Two heated aluminium blocks stand side by side in an opening of a plastic drip pan. Water and room air must not get down past them to the cold parts below.

- Each block is 16 x 70 mm, and their centres are 18 mm apart, which leaves a 2 mm gap.
- Height counts from the top of a flange at the foot of each block. The flanges are 17 x 73 mm.
- The pan's collar surrounds both blocks from 1 mm up. Its bore is 38.4 x 74.4 mm, narrowing by 0.2 toward the top.
- The pan's underside is 5.5 mm up, and reaches inward to 0.4 mm from the blocks. Slots cut across the blocks have their floor at the same height.
- Blocks cycle between 0 and 100 C, and may differ by 10 C. Little heat may pass between them.
- Nothing may lift the blocks or the pan: springs set the blocks' contact pressure.
- Ethanol and water reach it.
- 7,500 pieces a year.

A seal squeezed from above would push the blocks and pan apart, so this one seals sideways. It is a frame with two windows, compression moulded in silicone, which stays soft from 0 to 100 C and tolerates ethanol.

The outside is 38.8 x 74.8 mm at the foot, and the windows are 15.5 x 69.5. Both taper by 0.1 a side for draft. Against collar and blocks that gives about 0.2 mm of squeeze at each face. The web between the windows is about 2.4 mm wide and is pressed into the 2 mm gap.

The free height is 4.3 mm. The gasket stands on the flanges, and once squeezed it rises nearly to the slots' floor, so water in a slot finds only a shallow dip, closed at its foot.

The squeezed rubber needs the room above. Silicone keeps its volume: the rim is 2.55 mm wide on average and is pressed into 2.15. A gasket as high as the slots' floor would grow to 5.5 x 2.55 / 2.15 = 6.5 mm, 1 mm more than there is under the pan, and push the pan up and the blocks down, which it must not. From 4.3 mm the rim rises to 4.3 x 2.55 / 2.15 = 5.1 mm, and to about 5.4 when hot, which still clears the pan. The web rises to 4.3 x 2.4 / 2 = 5.2 mm, with nothing above it.

Through the web, 10 C drives 0.0002 x 70 x 5.2 / 2 x 10 = 0.4 W from one block to the other.

The part in CadQuery (millimetres):

```python
"""Block gasket. Round both zones and between them; squeezed, it rises nearly to the floor of their slots."""

import cadquery as cq

PITCH = 9
ZONES = [(-PITCH, 0), (PITCH, 0)]
BLOCK_SLOT, SLOT_DEPTH, BLOCK_FLANGE = 2, 4, (17, 73, 2.5)
BLOCK = (2 * PITCH - BLOCK_SLOT, 8 * PITCH - BLOCK_SLOT, 12)
BOTH_BLOCKS = (BLOCK[0] + 2 * PITCH, BLOCK[1])
GASKET_RIM, GASKET_GRIP = 2.4, 0.2  # squeezed sideways, by so much at each face
GASKET_RISE = 1.2  # room under the pan, into which the squeezed rubber rises
GASKET_H = BLOCK[2] - SLOT_DEPTH - BLOCK_FLANGE[2] - GASKET_RISE


def oblong(size, r, inset=0):
    return cq.Sketch().rect(size[0] - 2 * inset, size[1] - 2 * inset).vertices().fillet(r - inset)


def lofted(*levels):
    """A solid through (z, outline) levels, straight from one to the next."""
    outlines = [sketch.moved(cq.Location(cq.Vector(0, 0, z))) for z, sketch in levels]
    return cq.Workplane("XY").placeSketch(*outlines).loft(ruled=True)


gasket = lofted((0, oblong(BOTH_BLOCKS, 0.5, -GASKET_RIM)), (GASKET_H, oblong(BOTH_BLOCKS, 0.5, 0.1 - GASKET_RIM)))
opening = lofted((0, oblong(BLOCK, 0.6, GASKET_GRIP + 0.05)), (GASKET_H, oblong(BLOCK, 0.6, GASKET_GRIP - 0.05)))
for x, y in ZONES:
    gasket = gasket.cut(opening.translate((x, y, 0)))

result = gasket
```
